- Supports one side of a robot's wrist head, and inside it the input shaft that drives the torch axis.
- Datum: the outer face of the forearm's cheek, on the bend axis; inward is positive.
- Cheek: bore 44, from 0 to 6, four M3 threads on a 54 circle.
- Head bearing: bore 40, from 10 to 17. Its inner ring must be free to float along.
- Shaft bearings: 28 outside from 5 to 12, and 22 outside from -5 to 1. Between them a seal, 19 outside, from 1.5 to 4.5, parts grease from a dry belt room.
- A bevel pinion, 22 across, turns from 13 inward. Its wheel swings round the bend axis with the head; it too reaches out to 13, and sweeps 28 across inside the sleeve. A pulley's face turns at -5.5.
- Radial load about 300 N at rest, up to 1 kN in hard stops.
- For 2,000 robots a year.

Four bores and diameters must share one axis, or the head binds and the bevel gears run out of true. One turned piece in C45 holds them all, and the three bearing seats are ground.

Outside, the seat for the head bearing is 39.98, a sliding fit, and 7.5 long. If it were only as long as the ring is wide, 7, the 43.96 step would begin at 10, just where the ring ends, and the ring could float only inward. The step begins at 9.5, which gives the ring 0.5 of room outward. The 43.96 pilot locates in the cheek. A flange of 62, 3 thick, lies on the cheek's outer face and takes the M3 screws. Beyond it only a nose of 32 goes on for 2 mm: it houses the rest of the outer bearing and leaves room beside it for the screw heads, under the turning pulley.

Inside, the larger bearing goes in from the head's end. The seal and then the smaller bearing enter from the pulley's end, where the 22 seat lets the 19 seal pass. A 24 relief, 0.5 deep, keeps the larger bearing's inner ring off the metal. The inner end opens to 34 round the pinion and its wheel. Blackening protects the rest.

CAD program (CadQuery, mm):

```python
"""Twist sleeve. z = 0 is its inner end, 17 inward of the cheek's outer face, and z rises outward.

INPUT_BEARINGS counts outward from the arm's middle plane, 74 inward of that face; only the distance between the two is used.
"""

import cadquery as cq

FIT = 0.04  # play of a pilot, taken off the shaft
BEARING_GRIP = 0.01  # of a bearing ring that nothing clamps: k5 journals, N7 seats
CLEAR = {3: 3.4, 4: 4.5, 5: 5.5, 6: 6.6, 8: 9, 10: 11, 12: 13.5, 16: 18}
WRIST_SHAFT = 10
HEAD_BEARING = (40, 52, 7)
SHAFT_BEARING = (WRIST_SHAFT, 22, 6)
PINION_BEARING = (15, 28, 7)
INPUT_SEAL = (13, 19, 3)
TWIST_SLEEVE_CIRCLE, TWIST_SLEEVE_PILOT = 54, 44
INPUT_BEARINGS = (62, 73)
PINION_SEAT, INPUT_SEAT = ((outside - BEARING_GRIP, width) for _, outside, width in (PINION_BEARING, SHAFT_BEARING))
INPUT_COLLAR = INPUT_BEARINGS[1] - INPUT_BEARINGS[0] - PINION_BEARING[2]

# Steps (diameter, length) from z = 0 upward, and the chamfer of their edges
OUTSIDE = [(HEAD_BEARING[0] - FIT / 2, 7.5), (TWIST_SLEEVE_PILOT - FIT, 9.5), (62, 3), (32, 2)]  # g6: a sliding fit for the head's bearing, with 0.5 for it to float outward
INSIDE = [(34, 5), PINION_SEAT, (24, 0.5), (INPUT_SEAL[1], INPUT_COLLAR - 0.5), INPUT_SEAT]
EDGE = 0.3


def stepped(steps, edge, outward):
    """Corners (radius, z) of a row of turned steps, with a chamfer on every edge that stands out."""
    corners, z = [], 0
    for k, (d, length) in enumerate(steps):
        r = d / 2
        for level, neighbour, along in ((z, k - 1, 1), (z + length, k + 1, -1)):
            proud = not 0 <= neighbour < len(steps) or outward * (d - steps[neighbour][0]) > 2.5 * edge
            corners += [(r - outward * edge, level), (r, level + along * edge)][::along] if proud else [(r, level)]
        z += length
    return corners


sleeve = (
    cq.Workplane("XZ")
    .polyline(stepped(OUTSIDE, EDGE, 1) + stepped(INSIDE, EDGE, -1)[::-1])
    .close()
    .revolve(360, (0, 0), (0, 1))
)

# screw holes
screw_holes = (
    cq.Workplane("XY", origin=(0, 0, 20))
    .polarArray(TWIST_SLEEVE_CIRCLE / 2, 45, 360, 4)
    .circle(CLEAR[3] / 2)
    .extrude(-4)
)

result = sleeve.cut(screw_holes)
```
